An electrical cabinet stands in the open on a harvester and needs a top that keeps out rain. The cabinet's shell is folded from 2 mm steel sheet and measures 410 mm wide and 290 mm deep outside. Its front is closed by a removable door, whose outer face stands 4 mm in front of the shell and whose upper edge lies 3 mm below the shell's top. The top carries nothing but its own weight. It stays on for good, and the seam has to be tight. Five a year.

With no load to carry, the roof can be as thin as the shell, so I cut it from the same 2 mm DC01 sheet. Equal thickness also keeps the weld from burning through one side. It stays flat and needs no folding.

The overhang does the work. The sheet is 418 x 310 mm, which puts it 10 mm beyond the shell in front. The door's face stands out by 4 mm, so the roof covers its upper edge with 6 mm to spare, and water drips off in front of the joint. The back has the same 10 mm, so the plate can't be put on the wrong way round.

At the sides 4 mm stand over, a ledge for the seam underneath. The corners are rounded to 8 mm, because people reach past them. It is welded on and painted with the cabinet.

The model, in build123d:

```python
"""Cabinet roof."""

import functools
import math
from build123d import *

HERE = Location()


def both(size):
    return (-size, size)


def sin(degrees):
    return math.sin(math.radians(degrees))


def cos(degrees):
    return math.cos(math.radians(degrees))


CABINET_W = 410
CABINET_D = 290
CABINET_T = 2


def piece(name):
    """Builds a piece once and gives it its name."""
    def wrap(make):
        @functools.cache
        @functools.wraps(make)
        def named():
            part = make()
            part.label = name
            return part
        return named
    return wrap


def outline(*corners):
    """A sketch through corners (x, y), or (x, y, radius) where the corner is rounded."""
    points, ends = [Vector(*c[:2]) for c in corners], []
    for k, c in enumerate(corners):
        p, back, ahead = points[k], (points[k - 1] - points[k]).normalized(), (points[(k + 1) % len(points)] - points[k]).normalized()
        half, r = back.get_angle(ahead) / 2, c[2] if len(c) > 2 else 0
        leg = r * cos(half) / sin(half)
        ends.append((p + back * leg, p + (back + ahead).normalized() * (r / sin(half) - r) if r else None, p + ahead * leg))
    edges = []
    for (a, middle, b), following in zip(ends, ends[1:] + ends[:1]):
        if middle is not None:
            edges.append(Edge.make_three_point_arc(a, middle, b))
        if (following[0] - b).length > 1e-6:
            edges.append(Edge.make_line(b, following[0]))
    face = Face(Wire(edges))
    return face if face.normal_at().Z > 0 else -face


def rectangle(x0, x1, y0, y1, r=0):
    return outline((x0, y0, r), (x1, y0, r), (x1, y1, r), (x0, y1, r))


def block(x0, x1, y0, y1, z0, z1, r=0, place=HERE, mode=Mode.ADD):
    """Feature: a block whose upright edges have radius r."""
    extrude(place * Pos(0, 0, z0) * rectangle(x0, x1, y0, y1, r), z1 - z0, mode=mode)


@piece("Cabinet roof")
def make_cabinet_roof():
    with BuildPart() as part:
        block(*both(CABINET_W / 2 + 4), *both(CABINET_D / 2 + 10), 0, CABINET_T, 8)
    return part.part


result = make_cabinet_roof()
```
